- Three of these hold a 0.84 kg lidar above a robot's mast, and a blurred or tilted scan is the thing to avoid.
- Lower neighbour: a 5 mm steel plate with three holes for M5 screws on a 76 mm circle. It slopes 1.5° down towards the robot's nose, and overhangs its mast: the circle's middle lies 49 mm ahead of the mast's front face.
- Upper neighbour: the lidar's foot, 109 mm above that plate and parallel to it, with M5 threads on the same circle.
- A plug and cable come down through the middle of the circle.
- The roof must lift off over everything, through an opening of 130 mm round the posts.
- Load: a 100 N push on the lidar from the side.
- Damp air under a plastic roof.
- 600 a year.

Stiffness sets the diameter. Three 10 mm aluminium posts, clamped at both ends, give about 940 N/mm sideways. With 0.84 kg on top and a rigid plate below, that is near 170 Hz, well above the shaking of a slow machine. The plate is the softer part: on its overhang it lets the lidar move about five times as far as the posts do, 0.005 mm against 0.001 mm per newton fore and aft. Together that is roughly 70 Hz, before the mast's own give. Thicker posts would hardly raise it; a stiffer plate would.

Strength follows easily. A 100 N push bends each post to about 20 MPa at its tapped end.

I turn them from 10 mm bar of 6061-T6, so only the ends are machined. Facing both ends to 109 mm keeps the three equal and the lidar parallel to the plate. That is not level: the lidar leans 1.5° forward with the plate, 26 mm per metre of range. The robot's computer must be given this mounting angle, or it reads a tilted scan. Each end has an M5 thread 13 mm deep: a screw comes up through the plate, and a stud joins the lidar. On the 76 mm circle the posts reach 43 mm from the middle, clear of the roof's opening, and leave the centre free for the plug. The edges are chamfered by 0.5 mm.

The part in CadQuery (millimetres):

```python
"""Lidar post."""

import cadquery as cq

PITCH = {3: 0.5, 4: 0.7, 5: 0.8, 6: 1, 8: 1.25, 10: 1.5, 22: 1}
BREAK = 0.5  # chamfer on turned edges
WALL = 3
DECK_H = 352
CROWN_H = 406
TURRET_H = 62
POST_THREAD = 13
LIDAR_FOOT = 10


def tap_blind(body, face, size, depth):
    """A blind thread, with its core hole two pitches deeper."""
    body = body.faces(face).workplane(origin=(0, 0, 0)).hole(size, depth)
    core = round(size - PITCH[size], 1)
    return body.faces(face).workplane(origin=(0, 0, 0)).hole(core, depth + 2 * PITCH[size])


POST_L = CROWN_H + TURRET_H - LIDAR_FOOT - DECK_H + WALL  # the lidar stands on the posts, not on the turret
length = POST_L

post = cq.Workplane("XY").circle(10 / 2).extrude(length).edges("%CIRCLE").chamfer(BREAK)
post = tap_blind(post, ">Z", 5, POST_THREAD)
post = tap_blind(post, "<Z", 5, POST_THREAD)

result = post
```
